In a casting gripper a crosshead rides on the end of a piston rod. When one jaw touches first, it is pushed sideways; a pair of these parts, one in front and one behind, keeps that load off the rod. Datum: rod axis and the housing's underside.

- Housing seat: dovetail, 26 mm wide at 11 mm from the axis, flanks widening at 15°, back at 24 mm with corners rounded to a radius of 8.5 mm, closed at a height of 72 mm. It is loaded from below, where a ring at 3.3 mm shuts it.
- Crosshead: 20 mm thick, 48 mm high, with a groove 8.1 mm wide whose floor is 6.7 mm from the axis. Its underside moves between heights of 10 and 35 mm.
- Rod: 25 mm diameter, ending at that underside.
- Side load: about 4.3 kN each, briefly, at a height of 64 mm, with the crosshead's underside at 19 mm.
- Hot surroundings; no lubrication in service.
- 300 a year.

The side load and the lack of lubrication in service decide the material: high-strength manganese bronze CuZn25Al5Mn4Fe3, milled from cast bar, with a baked dry-film lubricant on the rail alone. The dovetail holds the guide without screws, with 0.04 mm clearance a side.

The rail is 8 mm wide over its film, which leaves 0.1 mm of play in the groove, and its face stands 6.9 mm from the axis. It starts at a height of 37.5 mm, which leaves 2.5 mm over the rod at the top of its stroke. Below that only a leg remains, cut back to 13.5 mm from the axis, 1 mm clear of the rod.

With the crosshead at 19 mm, 29.5 mm of rail engages over 3.1 mm of depth. The side load then gives 4,300 / (29.5 × 3.1) = 47 MPa on average. But it acts only 3 mm below the crosshead's top, so that about 3 × 3 = 9 mm of rail bears it, with a peak of 2 × 4,300 / (9 × 3.1) = 308 MPa. Oil-filled sintered bronze would need no film, but it yields at about 75 MPa and would be crushed there, at four times what it stands. The manganese bronze yields at about 450 MPa, 450 / 308 = 1.46 times the peak. Its film isn't renewed in service as oil from the pores would be, so the rail's wear still needs a test. The rail's upper end is chamfered to lead the crosshead on.

CAD program (OpenSCAD, mm):

```openscad
/* Guide, of manganese bronze CuZn25Al5Mn4Fe3. The crosshead's groove slides on its rail, which has a baked dry film. Origin: level with its foot, 3.6 mm above the housing's underside, on the rod's axis. */

$fn = 96;

EDGE = 1;
LEAD_IN = 0.5;
SLOT = 22;
RECESS_H = 3.5;
GUIDE_W = 26;
GUIDE_BACK = 24;
GUIDE_SLOPE = 15;
GUIDE_R = 8.5;
GUIDE_TOP = 72;
// the rail, over its dry film, and the leg that clears the rod
RAIL_W = 8;
RAIL_Y = 6.9;
RAIL_L = 34.5;
GUIDE_LEG = 13.5;
GUIDE_FIT = 0.04;
GUIDE_FLOAT = 0.1;
GUIDE_L = GUIDE_TOP - RECESS_H - GUIDE_FLOAT;
FAR = 200;
eps = 0.001;

function both_sides(half) =
    concat(half, [for (i = [len(half) - 1 : -1 : 0]) [-half[i][0], half[i][1]]]);

function flank(y, fit) =
    GUIDE_W / 2 + (y - SLOT / 2) * tan(GUIDE_SLOPE) - fit / cos(GUIDE_SLOPE);

RAIL_OUTLINE = both_sides([
    [RAIL_W / 2, GUIDE_L - RAIL_L - eps],
    [RAIL_W / 2, GUIDE_L - 2 * EDGE],
    [RAIL_W / 2 - EDGE, GUIDE_L],
    [RAIL_W / 2 - EDGE, GUIDE_L + eps]
]);

// The rear guide's section from y = start to its back, made smaller by fit.
module dovetail(start, fit) {
    r = GUIDE_R - fit;
    back = GUIDE_BACK - fit;
    low = start - GUIDE_R; // the front corners' rounding stays ahead of start
    intersection() {
        offset(r = r) offset(delta = -r)
            polygon(both_sides([[flank(low, fit), low], [flank(back, fit), back]]));
        translate([-FAR / 2, start]) square(FAR);
    }
}

// The full section, with a lead-in around its top.
module body() {
    hull() {
        linear_extrude(GUIDE_L - LEAD_IN)
            dovetail(RAIL_Y, GUIDE_FIT);
        translate([0, 0, GUIDE_L - eps])
            linear_extrude(eps)
                offset(delta = -LEAD_IN)
                    dovetail(RAIL_Y, GUIDE_FIT);
    }
}

module guide() {
    difference() {
        body();

        // all but the rail, in front of the slot's middle
        translate([0, SLOT / 2, 0])
            rotate([90, 0, 0])
                linear_extrude(SLOT / 2)
                    difference() {
                        square(FAR, center = true);
                        polygon(RAIL_OUTLINE);
                    }

        // room for the rod in front of the leg
        translate([-FAR / 2, GUIDE_LEG - FAR, -eps])
            cube([FAR, FAR, GUIDE_L - RAIL_L + eps]);
    }
}

guide();
```
